A downward camera reads printed codes on a glossy deck through a glass pane. Its own lamps mirror in both and would blind it. This part filters the lamps' light. Datum: the lens axis.

- Lamps: white LEDs round the lens, on a board of 58 x 43 mm, 10 mm above this part.
- Lens: a barrel of 14 mm diameter that passes through this part. Its own filter passes only light polarised at right angles to the line through the two fixing points below.
- Fixing: M3 spacers at (11, -11) and (-11, 11) mm.
- Room: the hood round it is 60.7 x 45.7 mm inside at this height.
- As little lamp light as possible may pass the filter by.

Mirror images keep the polarisation of the lamps' light, while printed paper scatters it. So if this sheet is crossed with the filter on the lens, the reflections go dark and the code stays visible.

I cut it by laser from 1 mm polarising acrylic, with its axis along the line of the two screw holes. The holes then set the angle, and nobody has to adjust it.

The outline repeats the lamp board's 58 x 43 mm, with 5 mm corners, so it covers every lamp and leaves about 1.3 mm to the hood for assembly. The middle hole is 15 mm, just 0.5 mm clear of the lens barrel all round, which keeps the unfiltered gap small. The two fixing holes are 3.2 mm, close on M3, because their play would turn the axis.

CAD program (build123d, mm):

```python
"""Polariser. Crossed with the filter on the lens, it blacks out the lamps' mirror images in the window and the glossy deck.
Z points down, from the lamps to the deck, so X and Y are as seen from below."""

from build123d import *

LENS_HOLE = 15
CAMERA_BOLTS = [(11, 11), (-11, -11)]
LIGHT = (58, 43, 5)
POLARISER_T = 1
BOARD_HOLE = 3.2


def span(u0, u1, v0, v1, radius=0):
    """A rectangle between two pairs of limits."""
    face = Face.make_rect(abs(u1 - u0), abs(v1 - v0)).moved(Pos((u0 + u1) / 2, (v0 + v1) / 2))
    return face.fillet_2d(radius, face.vertices()) if radius else face


def rounded(size, grown=0):
    """A rectangle (length, width, corner radius) about the origin, grown all round."""
    length, width, radius = size
    return span(-length / 2 - grown, length / 2 + grown, -width / 2 - grown, width / 2 + grown, radius + grown)


thickness = POLARISER_T

with BuildPart() as plate:
    extrude(rounded(LIGHT), amount=thickness)
    Hole(LENS_HOLE / 2)
    with Locations(*[(x, -y) for x, y in CAMERA_BOLTS]):
        Hole(BOARD_HOLE / 2)

result = plate.part
```
